- Carries a fan motor by its feet, on the base of a blower.
- Datum: the base's top face, below the middle of the motor's four feet.
- Base: M6 threads at 40 either way along the shaft and 92 either way across it.
- Motor: size IEC 71. The soles of its feet are 132 up, with 7 mm holes at 45 along and 56 across, each way.
- The motor's front flange is bolted to the blower casing as well, 90 ahead of the datum.
- Room along the shaft: 62.5 to the rear, 80 to the front.
- Load: 8 kg with the fan wheel; 4.2 N m peak torque; 2800 rpm.
- Motor and wheel are taken out together for service, with access from above and the side only. They leave the casing to the rear, with a round plate 308 across on the motor's flange.
- Coarsely filtered return air, 5 to 40 °C, ahead of the fine filter.
- 600 a year.

The motor needs a bridge 132 high that bolts down outside its feet. A hat section does this in one piece: a crown 150 wide, two legs, and brims of 30 for the base bolts. It is folded from 2 mm DC01 and zinc plated, which is enough ahead of the filter.

It is 120 long, which leaves 15 beyond the motor's bolt centres and fits the room to the rear. Along the shaft the legs stand edge-on and keep the motor's tail from nodding.

Across the shaft they are softer: 2 x 12 x 210,000 x 80 / 130³ = about 180 N/mm. With 8 kg that alone gives 24 Hz, so the front flange must hold the motor sideways. The run-up to 47 Hz is to be tested.

The crown has 8.7 holes for M6 clinch nuts, because no spanner reaches inside. The brims have 9 mm holes, which take up folding error.

The flange plate reaches 308 / 2 - 71 = 83 below the crown, so motor and wheel can't be drawn back over the stool. In the cabinet a sill 30 behind the stool bars its way to the rear. For service the blower is therefore lifted out whole; then the stool is unbolted and drawn out to the rear, and motor and wheel follow.

The part in CadQuery (millimetres):

```python
"""Motor stool. Carries the motor by its feet; hung on the blower casing alone it would rock at its running speed."""

import cadquery as cq

BASE_H = 45
BEND_R = 3  # inside bend radius
WIDE = {5: 6.5, 6: 9}  # clearance holes of patterns that cross bends and welds
CLINCH = {4: (5.4, 7.9, 2), 5: (6.4, 8.7, 2), 6: (8.7, 11, 4)}  # hole, body, height
BLOWER_AT = (42.5, -20, 280)
CHEEK_T = 2
MOUNT_H = 30
SKID_Z = BASE_H + MOUNT_H + CHEEK_T
MOTOR_H = 71
MOTOR_FOOT_X = 56
MOTOR_FOOT_Z = (-135, -45)
STOOL, STOOL_L = (150, BLOWER_AT[2] - MOTOR_H - SKID_Z, 30), 120  # crown, height and brim
STOOL_BOLTS = [(i * 40, j * 92) for i in (-1, 1) for j in (-1, 1)]
MOTOR_BOLTS = [(z - sum(MOTOR_FOOT_Z) / 2, s * MOTOR_FOOT_X) for z in MOTOR_FOOT_Z for s in (-1, 1)]

crown, height, brim = STOOL
half = [
    (crown / 2 + brim, 0),
    (crown / 2 + brim, CHEEK_T),
    (crown / 2, CHEEK_T),
    (crown / 2, height),
]
under = [
    (crown / 2 - CHEEK_T, height - CHEEK_T),
    (crown / 2 - CHEEK_T, 0),
]
section = half + [(-y, z) for y, z in half[::-1]] + [(-y, z) for y, z in under[::-1]] + under


def is_bend(edge):
    return abs(edge.Center().y) < crown / 2 + brim / 2


def is_inside(edge):
    return CHEEK_T / 2 < edge.Center().z < height - CHEEK_T / 2


part = cq.Workplane("YZ").polyline(section).close().extrude(STOOL_L / 2, both=True)
part = part.edges("|X").filter(lambda e: is_bend(e) and is_inside(e)).fillet(BEND_R)
part = part.edges("|X").filter(lambda e: is_bend(e) and not is_inside(e)).fillet(BEND_R + CHEEK_T)

stool_holes = cq.Workplane("XY").pushPoints(STOOL_BOLTS).circle(WIDE[6] / 2).extrude(CHEEK_T)
motor_holes = (
    cq.Workplane("XY", origin=(0, 0, height))
    .pushPoints(MOTOR_BOLTS)
    .circle(CLINCH[6][0] / 2)
    .extrude(-CHEEK_T)
)

result = part.cut(stool_holes).cut(motor_holes)
```
